An underwater vehicle hangs from a 12 mm lifting plate that stands along the top of its hull. Design the strap that goes round the hull and ties it to that plate. Over its rubber liner, 72 mm wide, the hull measures 326.6 mm. Each end of the strap is clamped upright beside the plate, its inner face 9 mm from the centre plane. A shim fills the 3 mm between them; it is chosen from 0 to 6 mm at assembly, so that the bolts draw the strap tight. Four M8 bolts pass through, 16 mm either side of the strap's middle, at 188.5 and 209.5 mm above the hull's axis. Outside each end is a backing block whose lower edge is rounded to 6 mm, centred 17 mm from the centre plane and 176.1 mm up. One strap lifts up to 5.7 kN. It lives in sea water, people handle it, and it goes on along the hull from a section's open end. Two per vehicle makes 24 a year.

A strap that leaves the hull on a tangent works in pure tension. Here the tangent towards the block's rounded edge rises at 20°, so each leg pulls 5.7/(2 sin 20°) = 8.3 kN. A section of 62 × 2 mm carries that at 67 MPa, or at most 94 MPa across two bolt holes, and leaves 5 mm of liner showing each side.

Stainless 316 suits sea water, and 2 mm is thin enough to spring open a little as it slides along the hull. The blank is laser cut with its eight 9 mm holes, the ears are folded and the rest is rolled. The bend has a 6 mm inside radius, so it lies on the block's edge and the bolts don't have to straighten it. The ears end 220 mm above the axis, 10.5 mm past the upper holes' centres.

Hands meet the long edges, so they are broken by 0.3 mm as the strap is polished. They also meet the ears' ends when the strap is sprung open, and cut plain those would keep sharp edges and square corners. So the ears' four corners are rounded to 5 mm in the blank, and the end edges are broken by 0.3 mm too.

The part in FreeCAD (millimetres):

```python
"""Bail strap."""

import FreeCAD as App
import Part
from FreeCAD import Vector
from math import cos, radians, sin, tan

PORT = Vector(1, 0, 0)
SIDES = (-1, 1)
CLEARANCE = {3: 3.4, 4: 4.5, 5: 5.5, 6: 6.6, 8: 9, 12: 13}
EDGE_BREAK = 0.3  # the edges along both sides and across the ears' ends are broken so much


class Via(tuple):
    """In an outline: the point that an arc passes through."""


def clock(angle, radius):
    return (radius * sin(radians(angle)), radius * cos(radians(angle)))


def corners(dx, dy, x=0.0, y=0.0):
    return [(x + i * dx / 2, y + j * dy / 2) for i in SIDES for j in SIDES]


HULL_D = 323.9
HULL_R = HULL_D / 2
STRAP_WIDTH = 62
STRAP_T = 2
STRAP_BEND_R = 6
EAR_TOP = 220
EAR_CORNER = 5  # hands meet the ears' ends when the strap is sprung open
LINER_T = 1.5
LINER_SQUEEZE = 0.15
STRAP_R = HULL_R + LINER_T - LINER_SQUEEZE
BAIL_T = 12
EAR_HOLES = corners(32, 21, 0, 199)
STRAP_RISE = 20  # the strap leaves the hull on a tangent this far from the top, and lifts by tension alone: 67 MPa at 5.7 kN
SHIM_T = 3  # the take-up: shims from 0 to 6 are chosen so that the bolts stretch the strap round its tube
EAR_FACE_X = BAIL_T / 2 + SHIM_T
EAR_BEND_X = EAR_FACE_X + STRAP_T + STRAP_BEND_R
EAR_BEND_Z = (STRAP_R + STRAP_T + STRAP_BEND_R) / cos(radians(STRAP_RISE)) - EAR_BEND_X * tan(radians(STRAP_RISE))


def outline(points, y):
    """A closed face across the hull at y, of lines, and of arcs through the Via points."""
    loop = [*points, points[0]]
    at = [Vector(u, y, v) for u, v in loop]
    edges = []
    for k in range(len(points)):
        if isinstance(loop[k], Via):
            edges.append(Part.Arc(at[k - 1], at[k], at[k + 1]).toShape())
        elif not isinstance(loop[k + 1], Via):
            edges.append(Part.LineSegment(at[k], at[k + 1]).toShape())
    return Part.Face(Part.Wire(edges))


def ear(side):
    """From the outer skin round the ear's tip to the inner skin."""
    def on_bend(r, angle):
        return (side * (EAR_BEND_X - r * sin(radians(angle))), EAR_BEND_Z - r * cos(radians(angle)))

    def skin(r, hoop):
        return [
            clock(side * STRAP_RISE, hoop),
            on_bend(r, STRAP_RISE),
            Via(on_bend(r, 45)),
            on_bend(r, 90),
            (side * (EAR_BEND_X - r), EAR_TOP),
        ]

    return [*skin(STRAP_BEND_R, STRAP_R + STRAP_T), *skin(STRAP_BEND_R + STRAP_T, STRAP_R)[::-1]]


def along_x(edge):
    box = edge.BoundBox
    return box.YLength < 0.01 and box.ZLength < 0.01


profile = outline(
    [*ear(1), Via((0, -STRAP_R)), *ear(-1)[::-1], Via((0, -STRAP_R - STRAP_T))],
    -STRAP_WIDTH / 2,
)
strap = profile.extrude(Vector(0, STRAP_WIDTH, 0))
strap = strap.makeFillet(EAR_CORNER, [e for e in strap.Edges if along_x(e)])
strap = strap.makeChamfer(
    EDGE_BREAK,
    [
        e for e in strap.Edges
        if not along_x(e) and (abs(e.CenterOfMass.y) > 1 or e.CenterOfMass.z > EAR_TOP - 1)
    ],
)
for y, z in EAR_HOLES:
    strap = strap.cut(Part.makeCylinder(CLEARANCE[8] / 2, 2 * EAR_BEND_X, Vector(-EAR_BEND_X, y, z), PORT))

result = strap
Part.show(result)
```
